One screw holds a split hook's two fingers together, and it is also the upper inner race of their bearing. That screw is your job.

Heights are along the pivot. Below, a hardened race fixed in the lower finger has a 7 mm ground bore from z = 0.7 down to -4.5, and then an M6 × 0.5 thread down to -11. Above, sixteen 2 mm balls lie on an 11.2 mm circle at z = 2.9. The cup round them has a mouth 13.24 mm across, with its rim at 4.2. The cup's inner rib leaves a 10.8 mm hole.

The fitter turns the screw with a plain screwdriver until the play is gone, and it must then stay put. A 60 N load along the pivot, 109 mm out on the upper finger, tries to bend it. Expect splashes, and 200 a year.

Thread and ball track in one piece ask for a steel that hardens and resists water: stainless 420. It is turned with stock, threaded, slotted, hardened from neck to track, and ground at pilot and track.

The tipping load of 60 N × 109 mm = 6.5 N m should not bend the thread. A 6.98 mm pilot therefore stands in the 7 mm bore from z = 0.7 down to -3.8. Under it the thread's relief is a fully rounded neck, 5.2 mm across and 1.5 mm wide, which keeps the notch mild. I estimate 130 MPa there, still to be tested.

Under the head is the track, with a 1.05 mm groove radius and a 0.5 mm bevel that leads it into the ring of balls. The head is 13 mm across, so it just enters the cup's mouth. Its slot is 1.5 mm wide and 1.6 mm deep. The fine thread sets the play closely, and thread lock holds it.

CAD program (CadQuery, mm):

```python
"""Pivot screw."""

from math import sqrt
import cadquery as cq

LOWER_HUB_UNDER = -11
PIVOT_BALL_D = 2
BALL_CIRCLE_R = 5.6
BALL_ROWS = (-0.7, 2.9)
GROOVE_R = 1.05
BALL_LEAD = 0.5
CONE_UNDER = LOWER_HUB_UNDER
PIVOT_D = 6
PIVOT_JOURNAL_UNDER = 1.5
PIVOT_END = CONE_UNDER + 0.5
PILOT_D = 7
PILOT_PLAY = 0.02
PILOT_END = -3.8
PILOT_FILLET = 0.5
NECK_D, NECK_W = 5.2, 1.5
PIVOT_HEAD_D, PIVOT_HEAD_TOP, PIVOT_SLOT = 13, 8, (1.5, 1.6)

RACE = GROOVE_R - (GROOVE_R - PIVOT_BALL_D / 2) * sqrt(0.5) + 0.005  # from a ball's centre to the walls of its groove

wall, roof = BALL_CIRCLE_R - RACE, BALL_ROWS[1] + RACE
pilot, under = (PILOT_D - PILOT_PLAY) / 2, PIVOT_JOURNAL_UNDER

# turned in until the balls have no play, and held there by thread lock
screw = (
    cq.Workplane("XZ")
    .moveTo(0, PIVOT_END)
    .lineTo(PIVOT_D / 2 - 0.4, PIVOT_END)
    .lineTo(PIVOT_D / 2, PIVOT_END + 0.4)
    .lineTo(PIVOT_D / 2, PILOT_END)
    .lineTo(PILOT_D / 2 - 0.2, PILOT_END)
    .lineTo(pilot, PILOT_END + 0.2)
    .lineTo(pilot, under - PILOT_FILLET)
    .tangentArcPoint((PILOT_FILLET, PILOT_FILLET))
    .lineTo(wall - BALL_LEAD, under)
    .lineTo(wall, under + BALL_LEAD)
    .lineTo(wall, roof - GROOVE_R)
    .tangentArcPoint((GROOVE_R, GROOVE_R))
    .lineTo(PIVOT_HEAD_D / 2, roof)
    .lineTo(PIVOT_HEAD_D / 2, PIVOT_HEAD_TOP - 1)
    .tangentArcPoint((-1, 1))
    .lineTo(0, PIVOT_HEAD_TOP)
    .close()
    .revolve(360, (0, 0, 0), (0, 1, 0))
)

# the thread's relief, fully rounded
neck = (
    cq.Workplane("XZ")
    .pushPoints([(NECK_D / 2 + 1.5 * NECK_W, PILOT_END - NECK_W / 2)])
    .slot2D(3 * NECK_W, NECK_W)
    .revolve(360, (0, 0, 0), (0, 1, 0))
)

slot = cq.Workplane("XY", origin=(0, 0, PIVOT_HEAD_TOP - PIVOT_SLOT[1])).box(
    PIVOT_HEAD_D + 1, *PIVOT_SLOT, centered=(True, True, False)
)

result = screw.cut(neck).cut(slot)
```
